A robot's wheel carrier hangs on an upright spindle. The part wanted here is its upper end: it joins the spindle's bearing to the plate that holds the wheel motor. Heights are from the wheel's axle, y runs from the spindle's axis towards the wheel.

- Bearing: 24 mm outside, with a 26 mm flange whose underside lies at height 40 and takes the weight. The body reaches 3.9 mm below it. An 8 mm pin continues downwards on the same axis.
- Motor plate: seat at y = 28.5, with a locating ledge at height 32. M4 screws come through it at height 36, 10 mm to each side.
- An electronics cap, 55.6 mm across and centred on the axle, reaches from the plate to y = 16. It must pull back 10 mm for service.
- Load: up to 330 N downwards at the bearing, 210 N along y.
- Eight a year, indoors.

The neck between bearing and plate works as a short cantilever, so I mill the head in one piece from 7075-T6.

The neck is 32 mm wide and 8 mm deep, from height 32 to 40. Its underside sits on the plate's ledge and clears the electronics cap, whose top is at 27.8 mm. At the joint the downward load gives 330 × 28.5 = 9,400 N mm, and with a section modulus of 32 × 8² / 6 = 341 mm³ that is 28 MPa. Two M4 threads, 9 mm deep, hold the end.

The bearing's 24 mm bore goes right through, which lets the pin pass and the reamer run out. The round body is 32 mm across, with a 4 mm wall. Its skirt hangs down to height 17, and is cut off at y = 5.5. The cap, pulled back 10 mm, comes to y = 6 and just clears it.

The part in CadQuery (millimetres):

```python
"""Carrier head."""

import cadquery as cq

SEAT_LEAD = 0.3
THREAD_PITCH = {2: 0.4, 2.5: 0.45, 3: 0.5, 4: 0.7, 5: 0.8}
KNUCKLE_BEARING = (15, 24, 5)
HEAD_D, HEAD_BOTTOM, NECK_Z, HEAD_TOP = 32, 17, 32, 40
SKIRT_Y = 5.5  # the head's skirt ends here, so that the wheel driver's cap lifts off
MOTOR_PLATE_Y = 27
REBATE = 1.5
CARRIER_SCREW_X = 10


def tapped(point, d, depth):
    """A blind thread, drilled three pitches deeper."""
    drill_r = (d - THREAD_PITCH[d]) / 2
    drill_depth = depth + 3 * THREAD_PITCH[d]
    return (
        cq.Workplane("XY", origin=point)
        .polyline([
            (0, 0),
            (d / 2, 0),
            (d / 2, -depth),
            (drill_r, -depth),
            (drill_r, -drill_depth),
            (0, -drill_depth - 0.6 * drill_r),
        ])
        .close()
        .revolve(360, (0, 0), (0, 1))
    )


JOINT_Y = MOTOR_PLATE_Y + REBATE  # where the head butts on the motor plate
HEAD_SCREW_Z = (NECK_Z + HEAD_TOP) / 2

skirt_opening = cq.Workplane("XY", origin=(0, SKIRT_Y, HEAD_BOTTOM)).box(
    HEAD_D, HEAD_D, HEAD_TOP - HEAD_BOTTOM, centered=(True, False, False)
)
neck = cq.Workplane("XY", origin=(0, 0, NECK_Z)).box(
    HEAD_D, JOINT_Y, HEAD_TOP - NECK_Z, centered=(True, False, False)
)

head = (
    cq.Workplane("XY", origin=(0, 0, HEAD_BOTTOM))
    .circle(HEAD_D / 2)
    .extrude(HEAD_TOP - HEAD_BOTTOM)
    .cut(skirt_opening)
    .union(neck)
    .faces(">Z")
    .workplane(origin=(0, 0, HEAD_TOP))
    .hole(KNUCKLE_BEARING[1])
    .faces(">Z")
    .edges("%CIRCLE")
    .edges(cq.selectors.RadiusNthSelector(0))
    .chamfer(SEAT_LEAD)
)
for side in (1, -1):
    head = head.cut(tapped((side * CARRIER_SCREW_X, JOINT_Y, HEAD_SCREW_Z), 4, 9))

result = head
```
